High on a sidewalk robot, a frame of 20 mm slotted rails, 190 x 500 mm outside, needs a top that carries an emergency stop button and a small electronics box. From its middle, the long rails run at x ±85 and the short ones at y ±240, with slots for M5 nuts. A sensor tower stands on the long rails at y ±65, its brackets screwed through at y ±37. The button needs a 22.3 mm hole at x -3, y 205, and may be struck with 100 N. The box, 152 x 58 mm around x -14, y -217, is screwed from below with four 2.9 mm screws, at x -64 and 52, y -221 and -196; inside it a board takes two M3 screws, at x -12 and 32, y -219, and leads pass down. It stands in the rain. Ten are built a year.

Only the button loads this sheet in earnest, because the tower's legs stand over the rails. Between the long rails 150 mm is free. Taking a strip 100 mm wide, less the button's hole, 100 N gives about 72 MPa in 2 mm 5052, under half its yield. The short rail, 25 mm from the button's middle, helps further.

So it is a flat laser-cut sheet, 190 x 500 mm, flush with the frame. Four 5.5 mm holes over the long rails at y ±178 hold it, and four at y ±37 pass the tower's screws, which clamp the sheet as well. Six 3.4 mm holes serve box and board from below, so no screw head breaks the box's top. A 20 mm hole under the box takes a grommet, and the box keeps rain off it. The edges lie at hand height and are chamfered 0.3 mm from both sides before powder coating.

CAD program (FreeCAD, mm):

```python
"""Shelf."""

import FreeCAD as App
import Part
from FreeCAD import Vector

CLEAR = {3: 3.4, 4: 4.5, 5: 5.5, 6: 6.6}
SHEET = 2
GROMMET_HOLE = 20
PROFILE = 20
PROFILE_R = 1.5
BRACKET_HOLE = 18
DECK_W = 500
SHELF_L = 190
TOWER_W = 150
UPRIGHT_DX, LEG_Y = (SHELF_L - PROFILE) / 2, (TOWER_W - PROFILE) / 2
FOOT_HOLE = PROFILE / 2 + BRACKET_HOLE  # from an upright's middle to the screw in its bracket's foot
SHELF_SCREWS = [(x, y) for x in (-UPRIGHT_DX, UPRIGHT_DX) for y in (-178, 178)]
STOP_AT = (-3, 205)
STOP_HOLE = 22.3
BOX_AT = (-14, -217)
BOX_SCREWS = [(x, y) for x in (-50, 66) for y in (-4, 21)]
BOX_GROMMET = (-28, 6)
INTERFACE_AT = (24, -2)
INTERFACE_SCREWS = [(-22, 0), (22, 0)]


def shifted(points, by):
    return [(x + by[0], y + by[1]) for x, y in points]


def holes(d, start, end, at):
    return [Part.makeCylinder(d / 2, end - start, Vector(x, y, start)) for x, y in at]


def slab(length, width, radius, start, end):
    box = Part.makeBox(length, width, end - start, Vector(-length / 2, -width / 2, start))
    corners = [e for e in box.Edges if e.BoundBox.ZLength > (end - start) / 2]
    return box.makeFillet(radius, corners)


feet = [(x, side * (LEG_Y - FOOT_HOLE)) for x in (-UPRIGHT_DX, UPRIGHT_DX) for side in (-1, 1)]
shelf = slab(SHELF_L, DECK_W, PROFILE_R, 0, SHEET)
shelf = shelf.cut(
    holes(CLEAR[5], 0, SHEET, SHELF_SCREWS + feet)
    + holes(STOP_HOLE, 0, SHEET, [STOP_AT])
    + holes(CLEAR[3], 0, SHEET, shifted(BOX_SCREWS + shifted(INTERFACE_SCREWS, INTERFACE_AT), BOX_AT))
    + holes(GROMMET_HOLE, 0, SHEET, shifted([BOX_GROMMET], BOX_AT))
)

result = shelf
Part.show(result)
```
